- Upright at each corner of an outdoor equipment cabinet. It ties the floor to the top rim and carries the wall panels.
- Datum: the post's axis at the floor's top face, z up.
- Floor: an M6 screw comes up on the axis and reaches 11 mm in.
- Rim: its underside is at z 271; an M6 screw comes down on the axis, 15.4 mm in.
- Side wall: inner face at x 13, M4 screws at z 20, 98, 182 and 258, reaching 6 mm in.
- Front or rear panel: inner face 15 mm from the axis, M4 screws at z 61, 145 and 229, up to 7 mm in. It lies on the +y side at two corners and on the -y side at the other two.
- Load: a person leaning on the rim, 400 N, all on one post.
- Damp air, and panels that come off for service.
- 12,000 a year.

This post is there mostly to hold screws, and the load is small, so the section is drawn round their threads. It is an extruded 6063 profile of 26 × 30 mm, sawn to 271 mm and anodised. Four voids leave 2.5 mm outer walls and a cross of 8 mm webs. 400 N on about 580 mm² is 0.7 MPa.

The M6 end threads sit where the webs cross, and the M4 threads run into the webs, with 2 mm of metal on each side. Those for the side wall are 7.1 mm deep, because two of them lie beside the end threads; the drill's tip stops 0.5 mm short of the M6 thread. The panel threads are 8.2 mm deep.

Both panel faces are tapped although each corner uses one. Turned half round, the same post then fits all four corners, and 12,000 a year go through one tapping jig.

CAD program (FreeCAD, mm):

```python
"""Corner post."""

import math
import FreeCAD as App
import Part
from FreeCAD import Vector

PITCH = {2: 0.4, 2.5: 0.45, 3: 0.5, 4: 0.7, 5: 0.8, 6: 1}  # ISO 261 coarse threads
FOOT_H = 58
FLOOR_T = 6
FLOOR_TOP = FOOT_H + FLOOR_T
WALL_TOP = 335
POST = (26, 30)
PANEL_SCREW_Z = (125, 209, 293)
SIDE_SCREW_Z = (84, 162, 246, 322)


def slope(degrees):
    return math.tan(math.radians(degrees))


def grid_of(across, along, at=(0, 0)):
    return [(at[0] + i * across / 2, at[1] + j * along / 2) for i in (-1, 1) for j in (-1, 1)]


def prism(section, low, high):
    """An upright block with rounded corners, from its section (across, along, radius, centre)."""
    across, along, radius, at = section
    block = Part.makeBox(across, along, high - low, Vector(at[0] - across / 2, at[1] - along / 2, low))
    upright = [e for e in block.Edges if abs(e.CenterOfMass.z - (low + high) / 2) < 1e-3]
    return block.makeFillet(radius, upright)


def tapped(d, depth):
    """A blind tapped hole below z = 0: the thread, and the core hole with the drill's point under it."""
    core, bottom = (d - PITCH[d]) / 2, -depth - 2 * PITCH[d]
    tip = core * slope(31)
    thread = Part.makeCylinder(d / 2, depth + 1, Vector(0, 0, -depth))
    drilled = Part.makeCylinder(core, -depth - bottom, Vector(0, 0, bottom))
    point = Part.makeCone(0, core, tip, Vector(0, 0, bottom - tip))
    return thread.multiFuse([drilled, point])


def facing(at, way):
    """The place of a piece whose z points the given way."""
    return App.Placement(Vector(*at), App.Rotation(Vector(0, 0, 1), Vector(*way)))


def post_section():
    """Outline and voids of the extruded post."""
    return (*POST, 1, (0, 0)), [(6.5, 8.5, 2.5, at) for at in grid_of(14.5, 16.5)]


def post_threads():
    """Place, size and depth of a post's tapped holes: both ends, the side wall's face, and two faces for the panels, so that it serves at every corner."""
    ends = [(facing((0, 0, 0), (0, 0, -1)), 6, 19), (facing((0, 0, WALL_TOP - FLOOR_TOP), (0, 0, 1)), 6, 19)]
    panel = [(facing((0, side * POST[1] / 2, z - FLOOR_TOP), (0, side, 0)), 4, 8.2) for side in (-1, 1) for z in PANEL_SCREW_Z]
    return ends + panel + [(facing((POST[0] / 2, 0, z - FLOOR_TOP), (1, 0, 0)), 4, 7.1) for z in SIDE_SCREW_Z]


outer, voids = post_section()
height = WALL_TOP - FLOOR_TOP
post = prism(outer, 0, height)
post = post.cut([prism(void, -1, height + 1) for void in voids])
post = post.cut([tapped(d, depth).transformed(place.toMatrix()) for place, d, depth in post_threads()])

result = post
Part.show(result)
```
